Inside a robot's upper arm, a shaft carries one wrist motion from a gear at the rear to a bevel pinion at the front. A second shaft, 12 mm thick, runs through it at another speed.

Positions from the rear end:
- 0 to 30 mm: gear hub, 25 mm press bore, with a keyway for a 5 mm key, 25 mm long.
- 30 to 42 mm: ball bearing, 25 mm bore.
- 44 to 51 mm and 568 to 577 mm: lip seals for a 25 mm shaft.
- 579 to 608 mm: bevel pinion, pressed on; its 25 mm hole has two flats, 22 mm across.

Further:
- Torque 36 N m lasting and 80 N m at peaks, in both directions, at about 300 rpm.
- Surrounding parts leave a 36 mm bore.
- Bearing and seals are pushed on over the ends.
- 300 a year.

A shaft within a shaft has to be a tube. One-inch tube of 42CrMo4 is sawn to 608 mm and ground to the 25 mm that gear, bearing, seals and pinion share. The seal tracks are hardened.

The wall is 5 mm. The 15 mm bore clears the inner shaft by 1.5 mm all round. At 80 N m the plain tube sees 80,000 / 2,670 mm³ = 30 MPa of shear.

The keyseat is the weakest place: 3 mm deep, it leaves 2 mm of wall. Even if only the 19 × 15 mm ring under its floor carried the torque, that would be 97 MPa, which this steel bears.

At the front, two flats 22 mm across take the pinion over 30 mm. They leave 3.5 mm of wall and end before the seal's track.

Both ends have a lead-in. At the front it is 0.6 mm off the diameter over 1.2 mm, which serves the press fit, but wouldn't serve the seal lips: a free lip is about 1 mm narrower than the shaft and would catch on a 24.4 mm end. The rear lead-in is therefore 2.5 mm off the diameter over 4 mm, which leaves an end of 22.5 mm. It takes 4 mm of the gear's 30 mm press fit, but ends before the straight part of the key, which begins at 5 mm.

Both seals go on from the rear, before the key is in, as the square ends of the flats would cut a lip. This asks of the assembly that the front seal is pressed into its housing only when the pinion is on the shaft. On its way a lip can dip 0.5 mm into the keyseat. The keyseat's edges are therefore bevelled from 0.8 mm below the top of the shaft, and the bevel is brushed round.

The model, in build123d:

```python
"""Outer drive shaft, along z: its rear end lies at z = 133, its front end at z = 741."""

import math
from collections import namedtuple
from build123d import *

Motor = namedtuple("Motor", "side length flange spigot circle screw shaft shaft_l rotor tail")
MOTOR_1 = Motor(150, 295, 16, 130, 165, 10, 24, 49, 80, 24)
MOTOR_2 = Motor(170, 230, 18, 130, 200, 12, 32, 58, 100, 32)
MOTOR_3 = Motor(130, 180, 12, 110, 145, 8, 22, 50, 76, 22)
KEYS = {4: (4, 2.5), 5: (5, 3), 6: (6, 3.5), 8: (7, 4), 10: (8, 5)}  # DIN 6885: width to height and depth in the shaft
COUNTER_D = 20
OUTER_SHAFT, INNER_SHAFT = (25, 5, 133, 741), (12, 92, 797)  # diameter, wall, from, to
SHAFT_LEAD, SEAL_LEAD = (0.6, 1.2), (2.5, 4)  # off the diameter, and length, of the lead-in at the front, and at the rear, where the seals go on
OUTER_FLATS = (22, 30)
UP, DOWN, AHEAD, BEHIND, LEFT, RIGHT = (Vector(v) for v in ((0, 0, 1), (0, 0, -1), (1, 0, 0), (-1, 0, 0), (0, 1, 0), (0, -1, 0)))


def corners(u0, u1, v0, v1, r):
    return [(u0, v0, r), (u1, v0, r), (u1, v1, r), (u0, v1, r)]


def outline(points, plane=Plane.XY):
    """A closed line through corners (u, v, radius)."""
    arcs = []
    for before, (u, v, r), after in zip(points[-1:] + points[:-1], points, points[1:] + points[:1]):
        p = Vector(u, v)
        a, b = (Vector(before[:2]) - p).normalized(), (Vector(after[:2]) - p).normalized()
        half = math.acos(a.dot(b)) / 2
        arcs.append((p + a * (r / math.tan(half)), p + (a + b).normalized() * (r / math.sin(half) - r), p + b * (r / math.tan(half)), r))
    edges = []
    for arc, following in zip(arcs, arcs[1:] + arcs[:1]):
        edges += ([Edge.make_three_point_arc(*arc[:3])] if arc[3] else []) + [Edge.make_line(arc[2], following[0])]
    return plane * Wire(edges)


def prism(points, start, end, plane=Plane.XY):
    return Solid.extrude(Face(outline(points, plane.offset(start))), plane.z_dir * (end - start))


def turned(profile, at=Location()):
    """A closed profile of (diameter, height), revolved."""
    return at * Solid.revolve(Face(Wire.make_polygon([(d / 2, 0, z) for d, z in profile])), 360, Axis.Z)


Key = namedtuple("Key", "width length shaft at")  # on the shaft's +x side, its middle at that height


def key_place(key):
    return Plane((key.shaft / 2 - KEYS[key.width][1], 0, key.at), UP, AHEAD).location


def keyseat(key):
    half, r = key.length / 2 + 0.1, key.width / 2
    return key_place(key) * prism(corners(-half, half, -r, r, r - 0.001), 0, 10)


def keyseat_bevel(key):
    """It bevels the keyseat's edges from 0.8 below the top of the shaft, so that a seal lip slides over them; they are then brushed round."""
    half, r = key.length / 2 + 1.1, key.width / 2 + 1
    with BuildPart() as cutter:
        add(prism(corners(-half, half, -r, r, r - 0.5), 0, 10))
        chamfer(cutter.edges().group_by(Axis.Z)[0], 1.5)
    return key_place(key) * Pos(0, 0, KEYS[key.width][1] - 1.3) * cutter.part


def flats(across, start, end):
    return [prism(corners(x, x + 10, -20, 20, 0), start, end) for x in (across / 2, -across / 2 - 10)]


KEYED = {"motor 1": Key(8, 20, MOTOR_1.shaft, 37.5), "motor 2": Key(10, 32, MOTOR_2.shaft, 36), "motor 3": Key(6, 28, MOTOR_3.shaft, 32),
         "counter": Key(6, 28, COUNTER_D, 135), "outer": Key(5, 25, OUTER_SHAFT[0], 148), "inner": Key(4, 25, INNER_SHAFT[0], 116)}


def shaft_side(d, start, end):
    (less, long), (seal_less, seal_long) = SHAFT_LEAD, SEAL_LEAD
    return [(d - seal_less, start), (d, start + seal_long), (d, end - long), (d - less, end)]


d, wall, start, end = OUTER_SHAFT
with BuildPart() as shaft:
    add(turned([(d - 2 * wall, start), *shaft_side(d, start, end), (d - 2 * wall, end)], Rot(0, 0, 90)))
    add(keyseat(KEYED["outer"]), mode=Mode.SUBTRACT)
    add(keyseat_bevel(KEYED["outer"]), mode=Mode.SUBTRACT)
    add(flats(OUTER_FLATS[0], end - OUTER_FLATS[1], end), mode=Mode.SUBTRACT)

result = shaft.part
```
